A palm quadcopter's 48 g battery, 32 x 52 x 14.5 mm, needs a removable door under it that also carries it, in flight and in a 1 m drop (0.47 J from the pack alone). With the ground as z 0 and the body's centre as x and y 0, the body curves to a 76 mm radius with its lowest point at z 5; its opening is 49 x 56 mm, with a seat 1.2 mm deep and 51.8 x 58.8 mm across, and two 1.7 mm screws enter bosses at (−10, −30.8) and (3, 30.8), whose faces are at z 13.9. Plugs above the pack hang down to z 28.3, the cells want 2 mm to swell under them besides a 0.5 mm sheet, and cooling air has to get in. Between the plugs a soft foam pad, 26 x 34 mm and 6 mm thick when free, sits under a board at z 30.2 and presses the pack down onto the door. Keep 5 mm off the ground; 20,000 a year.

Under the pack's corners the inside of a plain curved door would lie near z 12.7, too high for the pack and its room to swell. So the door, moulded in ABS with 1.2 mm walls, has a flat tray that breaks through the curve. Its floor is at z 10.2 inside and z 9 outside. With 0.8 mm of squeezed cushion under the pack, 2.3 mm stay free between the sheet and the plugs. The foam pad is squeezed to 4.2 mm there, and keeps the pack down.

The tray is 33.2 x 53.2 mm inside, 0.6 mm a side larger than the pack, and its rim at z 14.2 holds the lowest 3 mm sideways. A drop loads this floor most, so it needs testing.

Outside, the door is 51.65 x 58.65 mm and lies in the seat. Two round ears, 6.4 mm across, take the screws, with the heads sunk in 3.6 mm wells. Eight slots, 1.2 x 11 mm, stand beside the tray, where the pack can't cover them.

The part in build123d (millimetres):

```python
"""Belly cover."""

import math
from collections import namedtuple
from build123d import *

SEAM = 33
WALL = 1.2
Half = namedtuple("Half", "side apex radius arm blend")  # a spherical dome that blends into the level of the arms
LOWER = Half(-1, 5, 76, 23.2, 18)
DRAFT = 0.6
SCREW_HOLE = 2
HEAD_HOLE = 3.6
HATCH, HATCH_CORNER, LEDGE = (49, 56), 4, 1.4
COVER_PLAY = 0.15
BELLY = [side + 2 * LEDGE - COVER_PLAY for side in HATCH]
TRAY_Z, TRAY_TOP, TRAY_PLAY, TRAY_EDGE = 9, 14.2, 0.6, 1.4  # the battery's flat tray
EARS = [(-10, -30.8), (3, 30.8)]
EAR_D, EAR_BOTTOM, EAR_TOP = 6.4, 11.3, 13.9
BELLY_VENT, BELLY_VENT_AT, BELLY_VENT_PITCH = (1.2, 11), (21, 6.5), 2.4
BATTERY = (32, 52, 14.5)  # 2.3 is free above it for the cells to swell


def tan(degrees):
    return math.tan(math.radians(degrees))


def turned(*points):
    """The outline (r, z) revolved about Z."""
    with BuildPart() as part:
        with BuildSketch(Plane.XZ):
            Polygon(*points, align=None)
        revolve(axis=Axis.Z)
    return part.part


def post(d, tip, root, draft=DRAFT):
    """A drafted boss or pin: d across at the height of its tip, wider toward its root."""
    return turned((0, tip), (d / 2, tip), (d / 2 + abs(root - tip) * tan(draft), root), (0, root))


def prism(x, y, tip, root, corner=0, draft=DRAFT):
    """A drafted rib or block: x by y at the height of its tip, wider toward its root."""
    with BuildPart() as part:
        for z, grow in ((tip, 0), (root, abs(root - tip) * tan(draft))):
            with BuildSketch(Plane.XY.offset(z)):
                if corner:
                    RectangleRounded(x + 2 * grow, y + 2 * grow, corner + grow)
                else:
                    Rectangle(x + 2 * grow, y + 2 * grow)
        loft(ruled=True)
    return part.part


def ball(half, inset=0):
    """The whole sphere that a dome is the cap of."""
    return Pos(0, 0, half.apex - half.side * half.radius) * Rot(90, 0, 0) * Solid.make_sphere(half.radius - inset)


def belly_holes():
    """Air slots and screw holes of the belly cover."""
    x, y = BELLY_VENT_AT
    slots = [Pos(side * x + k * BELLY_VENT_PITCH / 2, end * y) * prism(*BELLY_VENT, TRAY_Z - 1, TRAY_Z + 3, 0.5) for side in (1, -1) for k in (1, -1) for end in (1, -1)]
    return slots + [Pos(*ear) * post(SCREW_HOLE, EAR_TOP - 2, EAR_TOP + 1) for ear in EARS]


def belly_wells():
    return [Pos(*ear) * post(HEAD_HOLE, EAR_TOP - WALL, 0) for ear in EARS]


def tray(inset=0):
    """The battery's tray from outside, or inset under its skin."""
    grow = TRAY_PLAY + WALL - inset
    with BuildPart() as part:
        add(prism(BATTERY[0] + 2 * grow, BATTERY[1] + 2 * grow, TRAY_Z + inset, TRAY_TOP + 1, TRAY_EDGE + WALL - inset + 0.3, draft=1))
        fillet(part.faces().sort_by(Axis.Z)[0].edges(), TRAY_EDGE + WALL - inset)
    return part.part


def belly(inset=0):
    """The lower dome, cut off flat at the tray's floor."""
    with BuildPart() as part:
        add(ball(LOWER, inset))
        split(bisect_by=Plane.XY.offset(TRAY_Z + inset))
    return part.part


grow = TRAY_PLAY + WALL
with BuildPart() as rim:
    add(prism(BATTERY[0] + 2 * grow, BATTERY[1] + 2 * grow, TRAY_TOP, TRAY_Z, TRAY_EDGE + WALL + 0.3, draft=1))
    add(belly(WALL / 2), mode=Mode.INTERSECT)
with BuildPart() as part:
    add(prism(*BELLY, 0, SEAM - 5, HATCH_CORNER + LEDGE, draft=0))
    add(belly(), mode=Mode.INTERSECT)
    add(tray())
    add(belly(WALL), mode=Mode.SUBTRACT)
    add(rim.part)
    add(tray(WALL), mode=Mode.SUBTRACT)
    with Locations(*EARS):
        add(turned((0, EAR_BOTTOM), (EAR_D / 2 - 0.6, EAR_BOTTOM), (EAR_D / 2, EAR_BOTTOM + 0.8), (EAR_D / 2, EAR_TOP), (0, EAR_TOP)))
    add(belly_wells() + belly_holes(), mode=Mode.SUBTRACT)

result = part.part
```
